People pick up a 14.4 kg robotic mower with one hand at its tail, and this is the piece they hold. Take x rearward from the front axle, z from the ground and y from the middle. A finger recess in the tail has its floor at x = 455; its upper part is 87 mm wide and ends at z = 196.6, and the fingers enter below. The surface around it lies at x = 488 in the middle and about 484 at y = ±57. There, at z = 190, two 9.3 mm holes run through to the inside, where 20 mm washers, 1.25 mm thick, bear on the shell at x = 473 under the heads of 4.2 × 13 mm tapping screws. Allow twice the weight, 280 N, pulling away from the body. It sits in sun and rain; 20,000 a year.

The mower hangs from this piece, so it bridges the recess and ties straight to the two holes. With 114 mm between the screws, 280 N gives 280 × 0.114 / 4 = 8 N m in the middle. I use PA6-GF30 and a bar about 13 mm deep, which comes to about 25 MPa. The peak lies farther out: between the bar's ends and the screws the 3 mm skin carries alone, and 140 N × 14 mm = 2 N m on its 24 × 3 mm, less the rounded edges, gives about 55 MPa. Moist PA6-GF30 breaks at about 110 MPa, and at perhaps 70 in hot sun, so it holds, but with far less to spare than the bar.

A solid bar that thick would sink and hold voids. I core it from the finger side with three 3 mm grooves, leaving four ribs behind a 3 mm outer skin. The bar's back is at x = 478, so the fingers have nearly 23 mm to the recess floor. The ribs are only 2.2 to 2.7 mm thick at their tips, and with square edges they would cut into the fingers that carry the mower. So I round their back edges by 0.8 mm, which leaves at least 0.6 mm of flat on each, and the skin's outer edge by 1 mm all round. The bar's underside lies only about 0.1 mm above the skin's; a step of 0.5 mm would leave the skin's inner edge as a lip against the fingers.

At each end the skin laps over the surface beside the recess and carries an 8.8 mm boss through the hole. The boss stops 0.2 mm short of the washer, so the screw clamps the shell instead of only the boss. The pilot holes are blind, 12.4 mm deep, so no screw shows outside. The whole piece leaves a two-part mould along x.

CAD program (build123d, mm):

```python
"""Grip."""

import math
from functools import cache
from build123d import *

SIDES = (-1, 1)


def tan(degrees):
    return math.tan(math.radians(degrees))


def both(half):
    """The corners on the right side, and their mirror images."""
    return [*half, *[(x, -y, *rest) for x, y, *rest in reversed(half) if y]]


def oblong(x0, x1, y0, y1, r=0):
    return [(x0, y0, r), (x1, y0, r), (x1, y1, r), (x0, y1, r)]


def front(half):
    """A front outline (y, z) from its right half."""
    return [*half, *[(-y, *rest) for y, *rest in reversed(half) if y]]


DRAFT = 1
PIN_DRAFT = 0.55
HULL_PLAN = [(-230, 172, 0), (356, 172, 70), (463, 117, 50), (487, 50, 130)]
HULL_LEVELS = [(66, -2), (208, 2), (248, 28)]  # height, inset
HANDLE_GRIP = front([(66, 176.5, 3), (66, 194, 4), (55, 201.5, 4)])
GRIP_BAR, GRIP_BACK = oblong(-43, 43, 177.2, 196.2, 3), 478  # the fingers hook behind it; its underside is nearly flush with the skin's
GRIP_SCREWS, GRIP_SEAT = [(s * 57, 190) for s in SIDES], 473  # (y, z), and x of their washers
PILOT = 3.3
BOSS = 8.8
RIB_R, SKIN_R = 0.8, 1  # rounds of the edges that press on the hand


def outline(corners, inset=0, z=0):
    """A closed wire through corners (x, y, radius), moved inward by inset."""
    spots = [Vector(c[0], c[1], z) for c in corners]
    hand = math.copysign(1, sum(a.cross(b).Z for a, b in zip(spots, spots[1:] + spots[:1])))
    bends = []
    for k, spot in enumerate(spots):
        come, go = (spot - spots[k - 1]).normalized(), (spots[(k + 1) % len(spots)] - spot).normalized()
        spot += Vector(0, 0, hand).cross(come + go) * (inset / (1 + come.dot(go)))
        if radius := corners[k][2] if len(corners[k]) > 2 else 0:
            radius = max(radius - inset * math.copysign(1, come.cross(go).Z * hand), 0.3)
            half = math.acos(come.dot(go)) / 2
            leg = radius * math.tan(half)
            bends.append((spot - come * leg, spot + (go - come).normalized() * radius * (1 / math.cos(half) - 1), spot + go * leg))
        else:
            bends.append((spot,))
    edges = []
    for bend, following in zip(bends, bends[1:] + bends[:1]):
        edges += [Edge.make_three_point_arc(*bend)] if len(bend) > 1 else []
        edges.append(Edge.make_line(bend[-1], following[0]))
    return Wire(edges)


def stack(corners, levels, wall=0, on=Plane.XY):
    """A ruled loft of one outline through levels (height, inset); with wall, the body that lies so far inside its flanks."""
    if wall:
        line = [Vector(z, inset) for z, inset in levels]
        ways = [(b - a).normalized() * math.copysign(1, b.X - a.X) for a, b in zip(line, line[1:])]
        shifts = [Vector(0, 0, 1).cross(a + b) / (1 + a.dot(b)) for a, b in zip(ways, ways[1:])]
        shifts = [Vector(0, 1 / ways[0].X), *shifts, Vector(0, 1 / ways[-1].X)]
        levels = [tuple(spot + shift * wall)[:2] for spot, shift in zip(line, shifts)]
    return Solid.make_loft([on * outline(corners, inset, z) for z, inset in levels], ruled=True)


def prism(corners, z0, z1, draft=DRAFT, inset=0, on=Plane.XY):
    """An outline drawn from z0 to z1, narrowing by draft."""
    if not draft:
        return on * Solid.extrude(Face(outline(corners, inset, z0)), (0, 0, z1 - z0))
    return stack(corners, [(z0, inset), (z1, inset + abs(z1 - z0) * tan(draft))], on=on)


def peg(at, d, z0, z1, draft=DRAFT, on=Plane.XY):
    """A round boss or hole of d at z0, narrowing by draft toward z1."""
    foot, high = Plane((at[0], at[1], z0), x_dir=(1, 0, 0), z_dir=(0, 0, z1 - z0)), abs(z1 - z0)
    return on * (Solid.make_cone(d / 2, d / 2 - high * tan(draft), high, foot) if draft else Solid.make_cylinder(d / 2, high, foot))


def along(corners, x0, x1, draft=0, inset=0):
    """A front outline (y, z) drawn along from x0 to x1."""
    return prism(corners, x0, x1, draft, inset, Plane.YZ)


@cache
def hull(wall=0):
    return stack(both(HULL_PLAN), HULL_LEVELS, wall)


@cache
def make_grip():
    """A ribbed bar across the top of the recess; its bosses reach through the two holes beside the recess."""
    with BuildPart() as grip:
        add([along(HANDLE_GRIP, 450, 500, DRAFT) & hull(-5.4)])
        fillet(grip.edges().sort_by(Axis.X)[-1], SKIN_R)  # from the lower outer edge the round runs on about the whole skin
        add(hull(-2.36), mode=Mode.SUBTRACT)
        add([shape & hull(-3) for shape in (along(GRIP_BAR, 493, GRIP_BACK, DRAFT), *[peg(at, BOSS, 493, GRIP_SEAT + 0.2, 0.6, Plane.YZ) for at in GRIP_SCREWS])])
        add([along(oblong(-40.4, 40.4, z - 1.5, z + 1.5, 1), GRIP_BACK, 495, DRAFT) & hull(-2.4) for z in (181.7, 186.9, 192.1)], mode=Mode.SUBTRACT)
        fillet([edge for edge in grip.edges() if abs((edge @ 0.5).X - GRIP_BACK) < 0.01], RIB_R)  # the ribs' back edges
        add([peg(at, PILOT, GRIP_SEAT, GRIP_SEAT + 12.6, PIN_DRAFT, Plane.YZ) for at in GRIP_SCREWS], mode=Mode.SUBTRACT)
    return grip.part


result = make_grip()
```
